On the handlebar column of a walk-behind mower sits a moulded console cover. It needs a base.

Datum: the base's lower edge on the column's centre line; x sideways, y up the column.

- Column: a flat steel front, 200 mm wide, that ends at y = 315. A steel dash plate, 3 mm thick and 276 mm wide, closes that end and meets the base's back.
- Cover: its rim is 165 mm from the centre at y = 0, 252 mm at y = 350 and 170 mm at y = 445. It should hide the base from the front.
- Cover screws: four M5, at (±146, 40) and (±214, 312). Their seats lie 23 mm above the base's front face.
- A radio receiver inside the column is held by two M5 screws at (±48, 125), which pass through the base.
- Operators lean on the console, and it shakes with the engine.
- 80 a year, used outdoors.

The base overhangs the column by up to about 150 mm on each side and by 128 mm at the top, so stiffness matters more than strength. A 2 mm sheet of S235 is enough only with folded edges and with bars under the overhang. It is laser-cut, bent on the brake and welded to the steel column.

Both long sides are turned back in lips about 45 mm deep, which keep these edges straight. But they run alongside the column and end at y = 331, so with them alone the sheet between column and lip, and the whole top, would still bend as a flat 2 mm plate: 200 N on the top edge, 125 mm past the dash plate and shared by its 276 mm, would press it down by about 3.4 mm. So seven flat bars, 15 x 3 mm, are welded on edge under the sheet: two on each side from the column to the lip's bend, at y = 60 and y = 250, two from the dash plate to the top edge, at x = ±60, and one across their ends, 330 mm long, which carries the top corners 107 mm further out. They cut the sag at the top to about 0.1 mm, and to about 1 mm at a corner that takes the 200 N alone; the dash plate's own give comes on top. The dash plate is welded to the column first, as the bars would stand in its way; the base then comes on from the front, with 0.5 mm between the bars' ends and column or dash plate, which the weld fills. The flat is cut 6 mm narrower than the cover on each side; the bend adds 5 mm, so the lip ends just inside the cover's rim. The lips stop short of the corners, so the bends run out freely.

Four 7.1 mm holes take pressed-in M5 standoffs, 25 mm long, which reach the cover's seats 23 mm above the front face. Two 5.5 mm holes let the receiver's screws through.

CAD program (CadQuery, mm):

```python
"""Console pan."""

import math
import cadquery as cq

SIDES = (1, -1)  # left, right
CLEAR = {3: 3.4, 4: 4.5, 5: 5.5, 6: 6.6, 8: 9, 10: 11, 12: 13.5, 14: 15, 16: 17.5}
COLUMN_HALF, COLUMN_T, COLUMN_TO = 100, 3, 770
CONSOLE_FROM = 455
PAN_T = 2
PAN_BAR_H, PAN_BAR_T, PAN_BAR_GAP = 15, 3, 0.5  # flat bars on edge under the sheet
PAN_BAR_YS, PAN_BAR_X, PAN_BAR_L = (60, 250), 60, 330  # beside the column, past the dash plate, along the top edge
CONSOLE_RIM = [(165, 0), (252, 350), (170, 445)]
CONSOLE_SCREWS = [(x * s, y) for s in SIDES for x, y in ((146, 40), (214, 312))]
RECEIVER_AT, RECEIVER_SCREWS = 580, [(-48, 0), (48, 0)]
LIP_R, LIP_H, LIP_CORNER = 3, 40, 12  # inner bend radius, height below the bend, corner radius
LIP_START, LIP_END = 8, 20  # taken off the ends of the edge


def moved(points, by):
    return [(x + by[0], y + by[1]) for x, y in points]


def both_sides(half):
    """A symmetric outline from its right half."""
    return [*half, *[(-x, y) for x, y in reversed(half)]]


(x0, y0), (x1, y1), (x2, y2) = CONSOLE_RIM
half = [(x0 - 6, y0), (x1 - 6, y1), (x2 - 3, y2 - 2)]
top, dash = y2 - 2, COLUMN_TO + COLUMN_T - CONSOLE_FROM
bars = [(-PAN_BAR_L / 2, PAN_BAR_L / 2, top - PAN_BAR_T, top)]  # from x to x and from y to y
for s in SIDES:
    bars.append((s * PAN_BAR_X - PAN_BAR_T / 2, s * PAN_BAR_X + PAN_BAR_T / 2, dash + PAN_BAR_GAP, top - PAN_BAR_T))
    for y in PAN_BAR_YS:  # these end 1 mm before the lip's bend
        bars.append((s * (COLUMN_HALF + PAN_BAR_GAP), s * (x0 - 7 + (x1 - x0) * y / y1), y - PAN_BAR_T / 2, y + PAN_BAR_T / 2))

# sheet with its screw holes
pan = (
    cq.Workplane("XY")
    .polyline(both_sides(half)).close()
    .extrude(PAN_T)
)
screws = (
    cq.Workplane("XY")
    .pushPoints(CONSOLE_SCREWS).circle(7.1 / 2)
    .extrude(PAN_T)
    .pushPoints(moved(RECEIVER_SCREWS, (0, RECEIVER_AT - CONSOLE_FROM))).circle(CLEAR[5] / 2)
    .extrude(PAN_T)
)
pan = pan.cut(screws)

# lip bent down along the slanted edge, drawn in section and extruded along the edge
a, b = cq.Vector(*half[0]), cq.Vector(*half[1])
way = (b - a).normalized()
section = cq.Plane(origin=b - way * LIP_END, xDir=way.cross(cq.Vector(0, 0, 1)), normal=way * -1)
outer, c45 = LIP_R + PAN_T, math.sqrt(0.5)
lip = (
    cq.Workplane(section)
    .moveTo(0, 0)
    .lineTo(0, PAN_T)
    .threePointArc((outer * c45, outer * c45 - LIP_R), (outer, -LIP_R))
    .lineTo(outer, -LIP_R - LIP_H)
    .lineTo(LIP_R, -LIP_R - LIP_H)
    .lineTo(LIP_R, -LIP_R)
    .threePointArc((LIP_R * c45, LIP_R * c45 - LIP_R), (0, 0))
    .close()
    .extrude((b - a).Length - LIP_START - LIP_END)
    .faces("<Z").edges().filter(lambda e: e.Length() < 2 * PAN_T)
    .fillet(LIP_CORNER)
)
pan = pan.union(lip).union(lip.mirror("YZ"))

# stiffening bars
for xa, xb, ya, yb in bars:
    bar = (
        cq.Workplane("XY", origin=((xa + xb) / 2, (ya + yb) / 2, -PAN_BAR_H))
        .rect(abs(xb - xa), yb - ya)
        .extrude(PAN_BAR_H)
    )
    pan = pan.union(bar)

result = pan
```
